Six power modules of a 24 V truck need one carrier, so that they can be wired on the bench and fitted together. The carrier lies flat on a steel bulkhead with M6 threads in a rectangle of 430 x 236 mm; from its centre there is room for 240 mm to each side and 138 up and down. The modules, with width x height and M5 hole pattern in mm, are: traction controller 140 x 180 (126 x 166), pump controller 130 x 160 (116 x 146), steering driver 80 x 150 (66 x 136), main fuse 130 x 40 (116 apart), contactor 100 x 56 (86 apart) and a small fuse 80 x 30 (66 apart). Together they weigh 4.8 kg. The controllers shed their heat through their backs. 200 carriers a year.

The carrier has to hold threads and lead heat to the bulkhead, so it is a flat plate of aluminium 5052-H32, 6.35 mm thick, laser-cut and tapped. Aluminium spreads the heat of the controllers over the plate's whole back, and the thickness gives the M5 screws more than one diameter of thread.

It measures 450 x 256 mm, which leaves 10 mm round the bulkhead screws' centres and stays inside the room. Four 6.6 mm holes take those screws.

The three tall controllers stand in a row with 10 mm between them. Fuses and contactor lie in a row above, so the heavy cables between them are short. That makes 18 tapped holes. All are through holes from one side, and no module covers a corner screw, so the loaded plate can be fitted and removed whole.

The part in OpenSCAD (millimetres):

```openscad
// Power plate.

$fn = 96;

T6 = 6.35;
CLEAR = 6.6;  // M6
SIDES = [-1, 1];

// Each spot and its mirror image across x = 0.
function pairs(spots) = [for (p = spots) for (s = SIDES) [s * p[0], p[1]]];

function corners(x, y) = pairs([[x, -y], [x, y]]);

// Plate and modules: centre x, centre z, width, height
POWER_PLATE = [-115, 492, 450, 256];
POWER_PLATE_RADIUS = 6;
POWER_PLATE_SCREWS = corners(215, 118);

TRACTION_DRIVER = [-250, 462, 140, 180];
PUMP_DRIVER = [-105, 462, 130, 160];
STEERING_DRIVER = [10, 462, 80, 150];
MAIN_FUSE = [25, 590, 130, 40];
CONTACTOR = [-110, 586, 100, 56];
STEERING_FUSE = [-225, 590, 80, 30];

MODULE_SCREW = 5;

// The mounting holes of an electric module, about its centre: two in a narrow one, else four.
function module_screws(m) =
    let (w = m[2] / 2 - 7, h = m[3] / 2 - 7)
    m[3] < 60 ? pairs([[w, 0]])
    : m[2] < 60 ? [[0, -h], [0, h]]
    : corners(w, h);

// Round holes, to be cut from a profile.
module holes(diameter, spots) {
    for (p = spots)
        translate(p)
            circle(d = diameter);
}

module rounded_rectangle(width, height, r) {
    offset(r = r)
        square([width - 2 * r, height - 2 * r], center = true);
}

POWER_MODULES = [TRACTION_DRIVER, PUMP_DRIVER, STEERING_DRIVER, MAIN_FUSE, CONTACTOR, STEERING_FUSE];

module power_plate() {
    linear_extrude(height = T6)
        difference() {
            rounded_rectangle(POWER_PLATE[2], POWER_PLATE[3], POWER_PLATE_RADIUS);
            holes(CLEAR, POWER_PLATE_SCREWS);
            for (m = POWER_MODULES)
                translate([m[0] - POWER_PLATE[0], m[1] - POWER_PLATE[1]])
                    holes(MODULE_SCREW, module_screws(m));
        }
}

power_plate();
```
